A fold-out solar panel is a glass-epoxy board, 1.2 mm thick (up to 1.32), and too limp by itself. Please design the piece that stiffens each long edge. The edge is straight for 232 mm between two shoulders that stand 0.7 mm proud of it. On some edges the board is missing for 17.4 mm, centred 21 mm from the middle, and your piece has to bridge that. Solar cells begin 3.45 mm in from the edge, on both faces. Folded panels lie 3.2 mm apart, middle to middle, with these pieces face to face.

For launch the panel's middle is pulled down by 1.5 mm between rests 300 mm apart, and its ends must press firmly on those rests. It sees vacuum and wide swings of temperature. Eighty a year.

The stack leaves 3.2 mm of height, so stiffness has to come from the material. Stainless steel is nearly three times as stiff as aluminium, and it grows with heat about as much as the board, which spares a long glued joint.

I take a channel that slips over the edge: 2.8 mm high, leaving 0.4 mm between folded panels, with 0.7 mm walls and a 1.4 mm slot for the thickest board plus glue. Its legs lap the board by 3.1 mm and end 0.35 mm short of the cells. The back comes flush with the shoulders. At 231 mm long it drops between them and runs unbroken over the gap in the board.

The section has 6.2 mm⁴, so each channel is about five times as stiff as the whole bare board. Bowed by 1.5 mm over 300 mm, it sees 12 x 193,000 x 1.4 x 1.5 / 300² = 54 MPa. So small a channel is not a stock section, so sawing to length is not enough. But the shape is constant, so a wire can cut it, several side by side, from a block of annealed steel 231 mm high.

CAD program (FreeCAD, mm):

```python
"""Stiffener. A channel along y; its back is at x = 0, and it opens toward +x."""

import FreeCAD as App
import Part
from FreeCAD import Vector

STIFFENER_L, STIFFENER_LEG, STIFFENER_W, STIFFENER_WALL = 231, 3.8, 2.8, 0.7


def block(x0, x1, y0, y1, z0, z1):
    """A rectangle, extruded along z."""
    return Part.makeBox(x1 - x0, y1 - y0, z1 - z0, Vector(x0, y0, z0))


slit = STIFFENER_W / 2 - STIFFENER_WALL
channel = block(0, STIFFENER_LEG, -STIFFENER_L / 2, STIFFENER_L / 2, -STIFFENER_W / 2, STIFFENER_W / 2)
channel = channel.cut(block(STIFFENER_WALL, STIFFENER_LEG, -STIFFENER_L / 2, STIFFENER_L / 2, -slit, slit))

result = channel
Part.show(result)
```
